Please design the fixed base of a small outrunner motor for a racing quadcopter. Heights are from its mounting face.

It sits on a flat arm, held by four M3 screws from beneath that end 3.5 mm above the face. The 19 mm pair lies at 45° and 225°, the 16 mm pair at 135° and 315°. Three phase wires leave at 180°. Two 3 x 7 x 3 bearings carry the shaft: one from 0 to 3 mm, one from 9.7 to 12.7 mm. The stator has a 9 mm bore, is 22 mm across and 5 mm tall, and its underside is at 7.2 mm; its coils hang 1.8 mm lower. A rotor ring, 27.9 mm outside, turns with its lower edge at 6.5 mm.

The shaft pulls up with 10 N through the lower bearing's inner ring, and torque peaks at 0.083 N m. It runs open to dust and wet. 8,000 a year.

Both bearings and the stator must share one axis, so I turn the base from 6061-T6 bar, then mill the trough inside the rim, the holes and the wire gap.

The bearing seats are 6.99 mm for a light press. Between them the bore narrows to 6.2 mm, and that ledge takes the 10 N when the shaft lifts the lower bearing. The tube outside is 8.96 mm, a glue fit in the stator, which leaves about 1 mm of wall round the upper bearing. A 10.5 mm shoulder sets the stator at 7.2 mm.

The flange is 27.5 mm across and 3.5 mm thick, so each screw gets seven turns of thread and ends flush, clear of the coils. A 1 mm rim rises to 6 mm, half a millimetre below the rotor ring, and keeps grass out of the gap. It is cut away 6.5 mm wide for the wires. Three 5 mm holes in the flange take out about 0.6 g.

The model, in build123d:

```python
"""Motor base."""

from build123d import *

MOTOR_PATTERN = {45: 9.5, 135: 8, 225: 9.5, 315: 8}  # 16 x 19 M3 motor pattern: angle, radius
BASE_D, BASE_T, RIM_H, RIM_T, WIRE_GAP = 27.5, 3.5, 6, 1, 6.5
TUBE_D, TUBE_H, SHOULDER_D, TUBE_BORE = 8.96, 12.7, 10.5, 6.2
VENT_AT, VENT_D = 9.2, 5
BEARING_W = 3
BEARING_SEAT = 6.99
STATOR_Z = 7.2
UP = (Align.CENTER, Align.CENTER, Align.MIN)
MOTOR_HOLES = [tuple(Vector(r, 0).rotate(Axis.Z, angle))[:2] for angle, r in MOTOR_PATTERN.items()]


def turned(profile):
    """The half section of a round piece, from (radius, z) corners."""
    with BuildSketch(Plane.XZ) as section:
        with BuildLine():
            Polyline(*profile, close=True)
        make_face()
    return section.sketch


r, seat, bore = BASE_D / 2, BEARING_SEAT / 2, TUBE_BORE / 2
section = turned([(seat + 0.3, 0), (r - 1.2, 0), (r, 1.2), (r, RIM_H), (r - RIM_T, RIM_H), (r - RIM_T, BASE_T), (SHOULDER_D / 2, BASE_T),
                  (SHOULDER_D / 2, STATOR_Z), (TUBE_D / 2, STATOR_Z), (TUBE_D / 2, TUBE_H - 0.3), (TUBE_D / 2 - 0.3, TUBE_H),
                  (seat + 0.3, TUBE_H), (seat, TUBE_H - 0.3), (seat, TUBE_H - BEARING_W), (bore, TUBE_H - BEARING_W),
                  (bore, BEARING_W), (seat, BEARING_W), (seat, 0.3)])
with BuildPart() as base:
    revolve(section, Axis.Z)
    with Locations((-r, 0, BASE_T)):
        Box(6, WIRE_GAP, RIM_H, align=UP, mode=Mode.SUBTRACT)
    with Locations(*MOTOR_HOLES):
        Cylinder(3 / 2, BASE_T, align=UP, mode=Mode.SUBTRACT)
    with PolarLocations(VENT_AT, 3, -90, 270):
        Cylinder(VENT_D / 2, BASE_T, align=UP, mode=Mode.SUBTRACT)

result = base.part
```
